This piece ends an arm stub of a survey drone and takes a plug-in arm, fitted by hand outdoors. Datum is the end of the stub's carbon tube, 36 mm outside and 33 mm bore. A 29.95 mm spigot enters; its flange seats 15 mm out, its tip reaches 43 mm in. An M40 × 1.5 ring nut pulls it home, and the nut's 40.2 mm mouth, from 2 to 6 mm out, covers a 37 × 1.5 mm O-ring. Two 4 mm keys on the spigot, 7.5 mm out, reach 18.7 mm from the axis: one on top, one 120° anticlockwise seen from outside. A receptacle with a 19 mm body and 29.8 mm flange seats 50 mm in, on two M2.5 screws at 12.3 mm radius, 100° either side of the top; it must come out forward. The tube's 3 mm pin hole is on top, 53 mm in. Thrust bends the joint with 24.5 N m. Yearly need: 180.

Nearly every face is round and concentric, so the socket is turned; slots and holes follow. The thread and slots wear each time an arm is fitted, which speaks for 7075-T6, anodised with the fits masked.

A 32.8 mm barrel goes 56 mm into the tube and leaves 0.1 mm a side for glue. Its 39.8 mm flange stops on the tube's end. The 30 mm bore leaves a 1.4 mm wall, with a section modulus of 1,040 mm³. Even without help from the tube, 24.5 N m gives only 24 MPa.

The bore ends in a 6 mm floor with a 19 mm hole, so the receptacle seats from the front and can be withdrawn that way. The pin hole runs into this floor, where there is metal to hold it.

Two slots run 10 mm in from the nose. The top one, 4.1 mm wide, keeps the arm upright. The other is 4.5 mm wide, so it only sorts arms and does not fight the first.

The part in CadQuery (millimetres):

```python
"""Socket. The tube's end is at z = 0; z points out of the stub, and -x is up."""

import math
import cadquery as cq

TUBE_D = 36
TUBE_WALL = 1.5
TUBE_GLUE = 0.1
TUBE_BORE = TUBE_D - 2 * TUBE_WALL
BARREL_D = TUBE_BORE - 2 * TUBE_GLUE
SOCKET_BARREL, SOCKET_FLANGE, SOCKET_GROOVE, SOCKET_NOSE = 56, (39.8, 2.5), (37.6, 3), 15
COUPLING_D = 30
COUPLING_DEPTH = 65
COLLAR_THREAD = 40
KEY_SLOT = (4.1, 10)
CODE_CLOCKWISE = 120
CODE_SLOT_W = 4.5
PIN_D = 3
RECEPTACLE = (19, 8)
RECEPTACLE_SCREW_R = 12.3
RECEPTACLE_TURNS = (80, 280)


def polar(r, angle):
    return r * math.cos(math.radians(angle)), r * math.sin(math.radians(angle))


SOCKET_OUTSIDE = [(BARREL_D / 2 - 0.5, -SOCKET_BARREL), (BARREL_D / 2, 0.5 - SOCKET_BARREL), (BARREL_D / 2, 0), (SOCKET_FLANGE[0] / 2, 0), (SOCKET_FLANGE[0] / 2, SOCKET_FLANGE[1]),
                  (SOCKET_GROOVE[0] / 2, SOCKET_FLANGE[1]), (SOCKET_GROOVE[0] / 2, SOCKET_FLANGE[1] + SOCKET_GROOVE[1]),
                  (COLLAR_THREAD / 2, SOCKET_FLANGE[1] + SOCKET_GROOVE[1]), (COLLAR_THREAD / 2, SOCKET_NOSE - 1), (COLLAR_THREAD / 2 - 1, SOCKET_NOSE)]
SOCKET_FLOOR = SOCKET_NOSE - COUPLING_DEPTH
SOCKET_INSIDE = [(COUPLING_D / 2 + 0.8, SOCKET_NOSE), (COUPLING_D / 2, SOCKET_NOSE - 2), (COUPLING_D / 2, SOCKET_FLOOR), (RECEPTACLE[0] / 2, SOCKET_FLOOR),
                 (RECEPTACLE[0] / 2, 0.5 - SOCKET_BARREL), (RECEPTACLE[0] / 2 + 0.5, -SOCKET_BARREL)]
SOCKET_PIN_AT = (SOCKET_FLOOR - SOCKET_BARREL) / 2
RECEPTACLE_SCREWS, RECEPTACLE_SCREW_D = [polar(RECEPTACLE_SCREW_R, turn) for turn in RECEPTACLE_TURNS], 2.5
code = CODE_CLOCKWISE

part = cq.Workplane("XZ").polyline(SOCKET_OUTSIDE + SOCKET_INSIDE).close().revolve(360, (0, 0, 0), (0, 1, 0))

for turn, width in ((0, KEY_SLOT[0]), (code, CODE_SLOT_W)):
    slot = (
        cq.Workplane("XY", origin=(-COLLAR_THREAD / 2, 0, SOCKET_NOSE - KEY_SLOT[1]))
        .box(COLLAR_THREAD / 2, width, KEY_SLOT[1], centered=(True, True, False))
        .rotate((0, 0, 0), (0, 0, 1), turn)
    )
    part = part.cut(slot)

screws = (
    cq.Workplane("XY", origin=(0, 0, SOCKET_FLOOR))
    .pushPoints(RECEPTACLE_SCREWS)
    .circle(RECEPTACLE_SCREW_D / 2)
    .extrude(-SOCKET_BARREL)
)
pin = cq.Workplane("YZ", origin=(0, 0, SOCKET_PIN_AT)).circle(PIN_D / 2).extrude(-TUBE_D)

result = part.cut(screws).cut(pin)
```
